- Lid over the electronics of a crop-spraying quadcopter. It comes off by hand for service.
- Datum: the centre of the seam plane, z up.
- It sits on a lower shell of 248 × 252 mm, whose four corner faces lie at 45°, 148 mm from the centre. The lower shell's lip stands 2 mm high, 1.3 mm inside the outer face.
- Four 35 mm arms leave through the corner faces, with their axes in the seam. Their rubber grommets need a 39 mm hole, half in each shell, and have a 2.7 mm groove for the wall.
- M3 thumb screws come from below at (±89, ±24) and reach 5.5 mm above the seam.
- A plate of 230 × 228 mm lies inside, its corners cut off at 45°, 136 mm from the centre. Its top is at z = 23.5, with dowel ends up to z = 26.5. It has 12 mm holes round the thumb screws' axes.
- The controller in the middle reaches z = 30.
- Sun, rain, pesticide, daily hosing.
- 2,000 a year.

The lid lives in sun and spray and has a doubly curved shape, so I mould it in ASA, which keeps its toughness outdoors. The wall is 2.2 mm, with 1.5° of draft on the sides so that it leaves a plain two-plate mould parted at the seam.

The top has two domed shoulders with a lower band between them, 42 mm above the seam at its highest. That leaves nearly 10 mm over the controller. The folds between band and shoulders also stiffen a thin top.

Inside the rim, half the wall is cut back 2.4 mm deep. The 2 mm lip enters with 0.2 mm at its side and 0.4 mm above, so the outer edges meet first. Half-round notches of 39 mm close on the grommets.

A lid that comes off often would strip threads cut in plastic. Four 8 mm bosses therefore take heat-set M3 inserts in 4 mm seats, 7 mm deep. The bosses run up to the skin and pass the plate's 12 mm holes with about 1.7 mm all round.

CAD program (FreeCAD, mm):

```python
"""Upper shell."""

import math
import FreeCAD as App
import Part
from FreeCAD import Vector

ARM_ANGLES = (45, 135, 225, 315)
FINE_DRAFT = 0.6
SHELL_WALL, SHELL_DRAFT = 2.2, 1.5
SHOULDER_IN, SHOULDER_END, FLANK, FLANK_END, CORNER_FACE = 49, 126, 124, 122, 148
SHOULDER_CORNERS = (13, 16, 9)
CROWN_TOP, CROWN_R, CROWN_EDGE = 49, 460, 7
BAND_HALF, BAND_END, BAND_TOP, BAND_R, BAND_EDGE, BAND_BLEND = 66, 121, 42, 430, 4, 3
ARM_HOLE_D = 39
LIP_H, LIP_PLAY = 2, 0.2
SHELL_SCREWS = ((89, 24), (-89, 24), (89, -24), (-89, -24))
INSERT_BOSS_D, SHELL_INSERT = 8, (3, 6)  # thread and length
FAR = 500
X, Y, Z = Vector(1, 0, 0), Vector(0, 1, 0), Vector(0, 0, 1)


def tan(angle):
    return math.tan(math.radians(angle))


def shoulder_plan(inset, z):
    root = math.sqrt(2)
    diagonal = CORNER_FACE * root
    inner, front, side = SHOULDER_CORNERS
    bulge = FLANK - FLANK_END
    flank_r = ((diagonal - FLANK_END) ** 2 + bulge ** 2) / (2 * bulge)
    flank_x = FLANK - flank_r

    # centre of the round between the corner face and the bowed flank
    u, f = CORNER_FACE - side, flank_x / root
    v = f + math.sqrt((flank_r - side) ** 2 - (u - f) ** 2)
    side_x, side_y = (u + v) / root, (v - u) / root
    turn = math.degrees(math.atan2(-side_y, side_x - flank_x))

    # centre, radius, first and last angle of each arc
    corners = [
        (SHOULDER_IN + inner, inner - SHOULDER_END, inner, -180, -90),
        (diagonal - SHOULDER_END - front * tan(22.5), front - SHOULDER_END, front, -90, -45),
        (side_x, side_y, side, -45, -turn),
    ]
    outline = corners + [(flank_x, 0, flank_r, -turn, turn)]
    outline += [(x, -y, r, -last, -first) for x, y, r, first, last in corners[::-1]]
    arcs = [Part.makeCircle(r - inset, Vector(x, y, z), Z, first, last) for x, y, r, first, last in outline]
    edges = []
    for arc, following in zip(arcs, arcs[1:] + arcs[:1]):
        edges.append(arc)
        start = arc.valueAt(arc.LastParameter)
        end = following.valueAt(following.FirstParameter)
        if start.distanceToPoint(end) > 1e-4:
            edges.append(Part.LineSegment(start, end).toShape())
    return Part.Wire(edges)


def top_face(shape):
    return max(shape.Faces, key=lambda f: f.CenterOfMass.z)


def canopy_body(inset):
    """The upper half of the canopy as a solid that stands on the seam: two shoulders and the band between them. An inset gives the room inside."""
    tall = CROWN_TOP + 4
    draft = tall * tan(SHELL_DRAFT)

    shoulder = Part.makeLoft([shoulder_plan(inset, 0), shoulder_plan(inset + draft, tall)], True, True)
    crown = Part.makeSphere(CROWN_R - inset)
    crown.Placement = App.Placement(Vector(0, 0, CROWN_TOP - CROWN_R), App.Rotation(X, 90))
    shoulder = shoulder.common(crown)
    shoulder = shoulder.makeFillet(CROWN_EDGE - inset, top_face(shoulder).Edges)

    x, y = BAND_HALF - inset, BAND_END - inset
    band = Part.makeWedge(-x, 0, -y, draft - y, draft - x, x, tall, y, y - draft, x - draft)
    band = band.rotated(Vector(0, 0, 0), X, 90)
    arch = Part.makeCylinder(BAND_R - inset, FAR)
    arch.Placement = App.Placement(Vector(-FAR / 2, 0, BAND_TOP - BAND_R), App.Rotation(Y, 90) * App.Rotation(Z, 90))
    band = band.common(arch)
    rim = [e for e in top_face(band).Edges if abs(e.CenterOfMass.y) > BAND_END / 2]
    band = band.makeFillet(BAND_EDGE - inset, rim)

    shoulders = [shoulder, shoulder.rotated(Vector(0, 0, 0), Z, 180)]
    body = band.fuse(shoulders).removeSplitter()
    both = Part.makeCompound(shoulders)
    blend = []  # edges where the band meets the shoulders
    for e in body.Edges:
        if e.CenterOfMass.z > 1:
            middle = Part.Vertex(e.valueAt((e.FirstParameter + e.LastParameter) / 2))
            if middle.distToShape(band)[0] < 0.005 and middle.distToShape(both)[0] < 0.005:
                blend.append(e)
    return body.makeFillet(BAND_BLEND + inset, blend)


def arm_holes():
    length = 4 * SHELL_WALL + 4
    holes = []
    for angle in ARM_ANGLES:
        hole = Part.makeCylinder(ARM_HOLE_D / 2, length)
        turned = App.Placement(Vector(0, 0, 0), App.Rotation(Z, angle))
        hole.Placement = turned * App.Placement(Vector(CORNER_FACE - length / 2, 0, 0), App.Rotation(Y, 90))
        holes.append(hole)
    return holes


def shell_boss(at, start, tall, d):
    """A drafted boss on the seam's side of a shell."""
    return Part.makeCone(d / 2, d / 2 + tall * tan(FINE_DRAFT), tall, Vector(*at, start))


seat, depth = (SHELL_INSERT[0] + 1) / 2, SHELL_INSERT[1] + 1
cores = []  # seats of the heat-set inserts, cored on to the skin
for at in SHELL_SCREWS:
    core = Part.makeCylinder(seat, depth, Vector(*at, 0))
    cores.append(core.fuse(Part.makeCone(seat, seat - CROWN_TOP * tan(FINE_DRAFT), CROWN_TOP, Vector(*at, depth))))
core_room = canopy_body(SHELL_WALL + 0.2)
cores = [core.common(core_room) for core in cores]

mid_wall = canopy_body(SHELL_WALL / 2)
bosses = [shell_boss(at, 0, CROWN_TOP, INSERT_BOSS_D).common(mid_wall) for at in SHELL_SCREWS]
seam_plan = min(mid_wall.Faces, key=lambda f: f.CenterOfMass.z)

shell = canopy_body(0).cut(canopy_body(SHELL_WALL))
shell = shell.cut(seam_plan.extrude(Vector(0, 0, LIP_H + 2 * LIP_PLAY)))  # rebate for the lower shell's lip
shell = shell.fuse(bosses).removeSplitter()
shell = shell.cut(cores + arm_holes()).removeSplitter()

result = shell
Part.show(result)
```
